- Job: hold a robot's cable harness just behind its connectors, so that twist from the turning turret does not reach the contacts.
- Datum: centre of the box opening through which the part is fitted, x across, y up. The opening is 132 wide and 91 high, with R8 corners.
- Four M5 hexagon pillars, 8 across flats, end at (±34, ±38). Their screws enter from the far side.
- The harness passes at (-8, 0) in a slit rubber bush, 51.5 in diameter and 8 thick, made to be pressed into a 50 mm hole.
- A 3 mm earth lead passes at (-21, 34.5) in a grommet for a 10 mm hole in a 4 mm wall.
- Load: pull and twist of six leads, 6 to 16 mm thick.
- Dry, closed box; 300 a year.

The part only has to hold two rubber pieces in one plane, so a flat plate is enough. It is laser cut from 4 mm S235, the wall that the grommet is made for. The 8 mm bush stands out 2 mm on each side.

The outline is 88 x 88 with R6 corners. That leaves 1.5 mm above and below in the 91 mm opening, so the plate goes in with the harness already in its bush. The 50 mm hole squeezes the 51.5 mm bush onto the leads. The web between that hole and the earth hole is nearly 7 mm.

The four pillar holes are 5.5 mm, which lets the plate settle on pillars that are not quite parallel. Tumbling takes the burrs off the edges that the leads could touch, and zinc plating protects the steel.

The model, in OpenSCAD:

```openscad
// Grip plate. The origin lies 62.5 below the centre of the box opening; x is across and y up, as in the brief.

$fn = 96;
eps = 0.01;

CLEAR = 5.5;  // M5
BOX_FLOOR = 17;
BOX_ROOF = 108;
BOX_MIDDLE = (BOX_FLOOR + BOX_ROOF) / 2;
PLATE_T = 4;
SOCKET_PITCH = 68;
SOCKETS = [
    [-SOCKET_PITCH / 2, BOX_MIDDLE],  // power
    [SOCKET_PITCH / 2, BOX_MIDDLE]    // signal
];
GRIP = [-8, BOX_MIDDLE];
EARTH_WAY = [-21, 97];
GRIP_BOLTS = [for (socket = SOCKETS, side = [1, -1]) socket + [0, side * 76 / 2]];
BUSH_D = 50;
LEAD_HOLE = 10;

module oblong(u0, u1, v0, v1, r) {
    translate([u0 + r, v0 + r])
        offset(r = r)
            square([u1 - u0 - 2 * r, v1 - v0 - 2 * r]);
}

module pierce(d, start, end, spots) {
    for (spot = spots)
        translate([spot[0], spot[1], start - eps])
            cylinder(d = d, h = end - start + 2 * eps);
}

difference() {
    linear_extrude(height = PLATE_T)
        oblong(-44, 44, BOX_FLOOR + 1.5, BOX_ROOF - 1.5, 6);
    pierce(BUSH_D, 0, PLATE_T, [GRIP]);
    pierce(LEAD_HOLE, 0, PLATE_T, [EARTH_WAY]);
    pierce(CLEAR, 0, PLATE_T, GRIP_BOLTS);
}
```
